This cover closes the underside of a small servo clamped in a car's pocket. Measure z from the underside, y from the lead end and x from the middle plane, in mm.
- The case above starts at z 6.2, 28.1 × 13.0 outside. Its rim has a rebate 0.7 high and 0.45 in from the outside. Over the lead, a tongue 4.9 wide fills the rebate down to z 6.2, so that the wall's full thickness bears on the neck; the lip must leave room for it.
- Motor: end cap at z 2.0, axis y 20.05, with a tail 5.0 across and 1.0 long. It must not drop.
- Angle sensor: 10 across, axis y 7.0, back at z 13.4. One screw holds it at x 3.3, y 12.25; the opposite side needs backing. The case's inner walls there are at x ±5.4.
- Four 1.4 screws enter from below at x ±4.7, y 1.8 and 26.3. Their heads, 2.5 × 0.8, must not stand out.
- The lead's soft neck, 5.2 wide and 2.3 high, leaves at z 5.2 through a wall about 1.0 thick and must be gripped.
- Yearly need: 300,000.

At this volume a single PP-GF30 moulding can do all the backing jobs as well as close the case. It parts at the seam, with the gate at the motor end so that the underside stays flat.

A lip 0.7 mm high, with a lead-in, locates the cover in the case's rebate. A ring on the 0.9 mm floor rises to z 2.0: its 5.1 mm bore centres the motor's tail and its rim bears on the end cap. Two posts, 1.1 mm thick at the foot, reach up to z 13.4 behind the sensor, across from its screw. Above the rim they are cut back to stay clear of the case's walls.

Corner reliefs 1.0 mm deep hide the 0.8 mm screw heads, and the floor steps up over them to keep its thickness. The lead's notch is 5.0 mm wide with its sill at z 4.2. When the case closes it at z 6.2, the neck is squeezed from 2.3 to 2.0 mm. The notch flares at the top to lead the neck in.

The model, in CadQuery:

```python
"""Bottom cover."""

from math import radians, tan
import cadquery as cq

LENGTH, WIDTH, CORNER_R = 28.1, 13.0, 0.4  # at the lower seam, where the case is widest
DRAFT = 0.5
LOWER_SEAM = 6.2
SEAM_STEP = 0.1
RELIEF_R, RELIEF_H = 1.5, 1.0  # corner reliefs round the screw heads
MOTOR_Y = 20.05
WALL = 1.0
FLOOR = 0.9
LIP_H = 0.7
LIP_INSET = 0.5
LIP_LEAD = 0.2
DECK_UNDERSIDE = 17.0
SCREW_X = 4.7
SCREW_INSET = 1.8
COLUMN_R = 1.6
SCREW_CLEAR_D = 1.7
RIB = 0.8
ROOM_CORNER_R = 0.5
INNER_R = 0.3
POST_X, POST_Y, POST_W, POST_T = 3.4, 5.2, 1.9, 1.1  # two posts of the bottom cover back the potentiometer
UNIT_PLAY = 0.05
MOTOR_L = 15.0
MOTOR_TAIL_D = 5.0
MOTOR_REAR = DECK_UNDERSIDE - MOTOR_L
POT_H = 3.6
POT_REAR = DECK_UNDERSIDE - POT_H
EXIT_Z, NOTCH_W, NOTCH_H, NOTCH_LEAD = 5.2, 5.0, 2.0, 0.4
SCREW_PLACES = [(x, y) for y in (SCREW_INSET, LENGTH - SCREW_INSET) for x in (-SCREW_X, SCREW_X)]


def lean(height):
    """How far a drafted wall moves in over that height."""
    return abs(height) * tan(radians(DRAFT))


def case_outline(inset):
    """A line that far inside the case's outline at the lower seam."""
    inset += CORNER_R
    return (
        cq.Workplane("XY", origin=(0, LENGTH / 2, LOWER_SEAM))
        .rect(WIDTH - 2 * inset, LENGTH - 2 * inset)
        .offset2D(CORNER_R)
    )


def corners(radius, z=0.0):
    """The four corners of the case, each reaching that far past its screw."""
    return (
        cq.Workplane("XY", origin=(0, LENGTH / 2, z))
        .rarray(2 * SCREW_X + WIDTH / 2, LENGTH - 2 * SCREW_INSET + WIDTH / 2, 2, 2)
        .rect(WIDTH / 2, WIDTH / 2)
        .offset2D(radius)
    )


def drafted_room(mouth, end, wall):
    """The room from its mouth to its closed end, with draft and rounded inside corners."""
    height = mouth - end
    inset = wall + lean(mouth - LOWER_SEAM)
    columns = corners(COLUMN_R + lean(height), end).extrude(height, taper=DRAFT)
    return (
        cq.Workplane("XY", origin=(0, LENGTH / 2, mouth))
        .rect(WIDTH - 2 * inset, LENGTH - 2 * inset)
        .extrude(-height, taper=DRAFT)
        .cut(columns)
        .edges()
        .filter(lambda e: abs(e.Center().z - (mouth + end) / 2) < INNER_R)
        .filter(
            lambda e: abs(e.Center().x) > SCREW_X + INNER_R
            or abs(e.Center().y - LENGTH / 2) > LENGTH / 2 - SCREW_INSET + INNER_R
        )
        .fillet(ROOM_CORNER_R)
        .faces("<Z")
        .edges()
        .fillet(INNER_R)
    )


rim = LOWER_SEAM + LIP_H

# The spigot that locates the piece above, with its lead-in
lip = case_outline(LIP_INSET).extrude(LIP_H).faces(">Z").edges().chamfer(LIP_LEAD)

# A step over each corner relief keeps the floor's thickness
room = drafted_room(rim, FLOOR, WALL).cut(corners(RELIEF_R + RIB).extrude(RELIEF_H + FLOOR))

cover = (
    case_outline(SEAM_STEP)
    .extrude(-LOWER_SEAM, taper=DRAFT)
    .union(lip)
    .cut(room)
    .cut(corners(RELIEF_R).extrude(RELIEF_H))
)

# Ring that centres the motor's tail and bears on its end cap
ring_h = MOTOR_REAR - FLOOR
ring = (
    cq.Workplane("XY", origin=(0, MOTOR_Y, FLOOR))
    .circle(MOTOR_TAIL_D / 2 + UNIT_PLAY + RIB)
    .circle(MOTOR_TAIL_D / 2 + UNIT_PLAY)
    .extrude(ring_h)
    .faces(">Z")
    .edges(cq.selectors.RadiusNthSelector(0))
    .chamfer(INNER_R)
)
cover = cover.union(ring)

# A post on each side wall bears on the potentiometer's back, across from its screw; above the rim it stands clear of the middle case
post_l = WIDTH / 2 - LIP_INSET - LIP_LEAD - POST_X
edge = POST_X + POST_W
clearance = (
    cq.Workplane("XZ", origin=(0, POST_Y, 0))
    .polyline([(edge, rim), (WIDTH, rim), (WIDTH, POT_REAR), (edge - INNER_R, POT_REAR)])
    .close()
    .extrude(POST_T, both=True)
)
posts = (
    cq.Workplane("XY", origin=(POST_X + post_l / 2, POST_Y, FLOOR))
    .rect(post_l, POST_T)
    .extrude(POT_REAR - FLOOR, taper=DRAFT)
    .cut(clearance)
    .mirror("YZ", union=True)
)
cover = cover.union(posts)

# Notch for the strain relief, flared through the lip to lead its neck in
side, sill = NOTCH_W / 2, EXIT_Z - NOTCH_H / 2
notch = (
    cq.Workplane("XZ")
    .polyline([
        (-side, sill), (side, sill), (side, LOWER_SEAM), (side + NOTCH_LEAD, rim),
        (-side - NOTCH_LEAD, rim), (-side, LOWER_SEAM),
    ])
    .close()
    .extrude(-WALL - ROOM_CORNER_R)
)
cover = cover.cut(notch)

screw_holes = (
    cq.Workplane("XY", origin=(0, 0, RELIEF_H))
    .pushPoints(SCREW_PLACES)
    .circle(SCREW_CLEAR_D / 2)
    .extrude(rim - RELIEF_H, taper=DRAFT)
)
result = cover.cut(screw_holes)
```
